In a drone motor, two shielded 6901 ball bearings (12 x 24 x 6 mm) are pressed into a carrier with their facing sides 5 mm apart; between them the carrier's bore is 21.6 mm. Afterwards a 12 mm shaft with a 0.4 mm chamfer is pressed through both inner rings, which measure 15.8 mm outside, while the lower ring stands on a hollow anvil. A part shut in between the bearings must keep that pressing force off the balls, and the shaft must find its way through it unseen. The motors need 600 a year.

The pressing force should run from the upper inner ring straight to the lower one and into the anvil. So the spacer is a ring 5 mm long that bears only on the inner rings: its ends are 15 mm outside, within their 15.8 mm, and keep off the shields.

Until the shaft arrives, nothing holds the ring in the middle. A rib 1 mm wide and 20.6 mm across does that, with 0.5 mm to the carrier all round. It stands 2 mm back from both ends, clear of shields and outer rings.

The bore is 12.1 mm with a 0.3 mm lead-in at each end. Lying 0.5 mm off centre, the ring still catches the chamfered shaft: the tip's edge reaches 6.1 mm from the ring's axis, inside the lead-in's 6.35 mm. Turned 6061 is light and strong enough for a part that is loaded mainly once.

The model, in FreeCAD:

```python
"""Bearing spacer."""

import FreeCAD as App
import Part
from FreeCAD import Vector

SHAFT_D = 12
BEARING_W = 6
BEARING_Z = (2, 13)
SHOULDER_R = 10.8
SPACER_D, SPACER_BORE, SPACER_RIB_D, SPACER_END, SPACER_LEAD_IN = 15, SHAFT_D + 0.1, 2 * SHOULDER_R - 1, 2, 0.3  # between the bearings' inner rings
SPACER_L = BEARING_Z[1] - BEARING_Z[0] - BEARING_W
SPACER_OUT = [(SPACER_D / 2, 0), (SPACER_D / 2, SPACER_END), (SPACER_RIB_D / 2, SPACER_END), (SPACER_RIB_D / 2, SPACER_L - SPACER_END),
              (SPACER_D / 2, SPACER_L - SPACER_END), (SPACER_D / 2, SPACER_L)]
SPACER_IN = [(SPACER_BORE / 2 + SPACER_LEAD_IN, SPACER_L), (SPACER_BORE / 2, SPACER_L - SPACER_LEAD_IN), (SPACER_BORE / 2, SPACER_LEAD_IN), (SPACER_BORE / 2 + SPACER_LEAD_IN, 0)]


def section(points):
    """Half the section of a turned piece, from (radius, z)."""
    corners = [Vector(r, 0, z) for r, z in points]
    return Part.Face(Part.makePolygon(corners + corners[:1]))


def make_bearing_spacer():
    """Backs the upper inner ring on the lower one, so that the shaft is pressed in with no force on the balls. Until then its rib centres it in the carrier."""
    return section(SPACER_OUT + SPACER_IN).revolve(Vector(0, 0, 0), Vector(0, 0, 1), 360)


result = make_bearing_spacer()
Part.show(result)
```
